This is the pressure cylinder of a hand-pumped 2-tonne bottle jack; 50,000 are needed a year. Heights count from its lower end.

- A piston with an O-ring for a 25 mm bore travels inside. The seal works between 3 and 119 mm, with oil at up to 44 MPa below it.
- The foot stands in a 32.1 mm seat, 2 mm deep, in a structural-steel base. The joint is permanent and oil-tight. Oil holes in the base begin 19 mm from the axis and must stay open.
- A guide ring screws in from above with an M28x1 thread. Its lower face lies at 133 mm and its head bears on the top at 144.5 mm. Its O-ring, at 141.5 to 143.5 mm, seals in a 28.2 mm bore.
- A tank shell with a 35.4 mm opening is joined round the outside near 140 mm.
- Oil must spill to the tank once the seal has passed 115 mm, and the space above the piston must breathe.

The permanent, oil-tight joints call for welding, so I take drawn tube in S355, 35 mm outside. It is turned at both ends, cross-drilled, and honed right through to 25 mm before it is welded.

The foot is turned down to 32 mm over 14 mm of height. This leaves 3 mm between it and the oil holes for the weld. It is also the thinnest pressed wall: at 44 MPa the hoop stress there is 44 x (16² + 12.5²) / (16² - 12.5²) = 182 MPa, about half of yield.

A 1 mm port at 115 mm spills the oil at the end of the lift. It lies in a groove 0.15 mm deep with 20° ramps, so the seal presses less hard on its edge. A 2 mm hole at 132 mm lets the upper space breathe.

The thread's 27 mm crests clear the piston seal at assembly, and a 20° ramp leads it down into the bore. An undercut gives the threading tool its run-out.

The part in OpenSCAD (millimetres):

```openscad
// Cylinder.

$fn = 96;

STROKE = 112;
BREAK = 0.5;
CHAMFER = 0.7;
LEAD_IN_ANGLE = 30;
RAMP_ANGLE = 20;
CYLINDER_FLOOR = 17;
FINE_PITCH = 1;
CYLINDER_D = 35;
CYLINDER_TOP = 161.5;
CYLINDER_R = 2.5;
BORE = 25;
FOOT_D = 32;  // the foot is turned down to leave room for its seam
FOOT_L = 14;
MOUTH_D = 28.2;  // above and below the gland's thread
MOUTH_L = 4;
UNDERCUT_D = 28.4;
UNDERCUT_W = 3;
VENT_D = 2;
BYPASS_D = 1;
BYPASS_SINK = 0.15;
BYPASS_W = 1.4;
NECK_TOP = 165;
GLAND_M = 28;
GLAND_L = 15;
GLAND_Z = NECK_TOP - GLAND_L;
UNDERCUT_Z = GLAND_Z + BREAK - UNDERCUT_W;
VENT_Z = UNDERCUT_Z + UNDERCUT_W / 2;
PISTON_T = 3;
PISTON_Z = CYLINDER_FLOOR + STROKE;
BYPASS_Z = PISTON_Z + PISTON_T;

// A solid of revolution about z from [diameter, z] corners.
module turned(outline) {
    rotate_extrude()
        polygon([for (p = outline) [p[0] / 2, p[1]]]);
}

// Corners of the cylinder's mouth down to its bore, as heights in the jack: seal land, thread, undercut and ramp.
function mouth_outline(thread) =
    let (
        land = CYLINDER_TOP - MOUTH_L,
        minor = thread - FINE_PITCH,
        ramp = (minor - BORE) / 2 / tan(RAMP_ANGLE)
    )
    [
        [MOUTH_D + 2 * CHAMFER * tan(LEAD_IN_ANGLE), CYLINDER_TOP],
        [MOUTH_D, CYLINDER_TOP - CHAMFER],
        [MOUTH_D, land],
        [thread, land - (MOUTH_D - thread) / 2],
        [thread, UNDERCUT_Z + UNDERCUT_W],
        [UNDERCUT_D, UNDERCUT_Z + UNDERCUT_W],
        [UNDERCUT_D, UNDERCUT_Z],
        [minor, UNDERCUT_Z],
        [BORE, UNDERCUT_Z - ramp],
    ];

function bypass_outline() =
    let (
        floor_d = BORE + 2 * BYPASS_SINK,
        half = BYPASS_W / 2 + BYPASS_SINK / tan(RAMP_ANGLE)
    )
    [
        [BORE, BYPASS_Z + half],
        [floor_d, BYPASS_Z + BYPASS_W / 2],
        [floor_d, BYPASS_Z - BYPASS_W / 2],
        [BORE, BYPASS_Z - half],
    ];

// The rounded outer edge of the top, from the side up to the face.
function rim_outline() = [
    for (i = [0 : $fn / 4])
        let (a = i * 360 / $fn)
        [
            CYLINDER_D - 2 * CYLINDER_R * (1 - cos(a)),
            CYLINDER_TOP - CYLINDER_R * (1 - sin(a))
        ]
];

function lowered(outline) = [for (p = outline) [p[0], p[1] - CYLINDER_FLOOR]];

inside = lowered(concat(mouth_outline(GLAND_M), bypass_outline()));

difference() {
    turned(concat(
        inside,
        [
            [BORE, 0],
            [FOOT_D, 0],
            [FOOT_D, FOOT_L],
            [CYLINDER_D, FOOT_L + CYLINDER_D - FOOT_D],
        ],
        lowered(rim_outline())
    ));

    for (port = [[VENT_D, VENT_Z], [BYPASS_D, BYPASS_Z]])
        translate([0, 0, port[1] - CYLINDER_FLOOR])
            rotate([90, 0, 0])
                cylinder(d = port[0], h = CYLINDER_D);
}
```
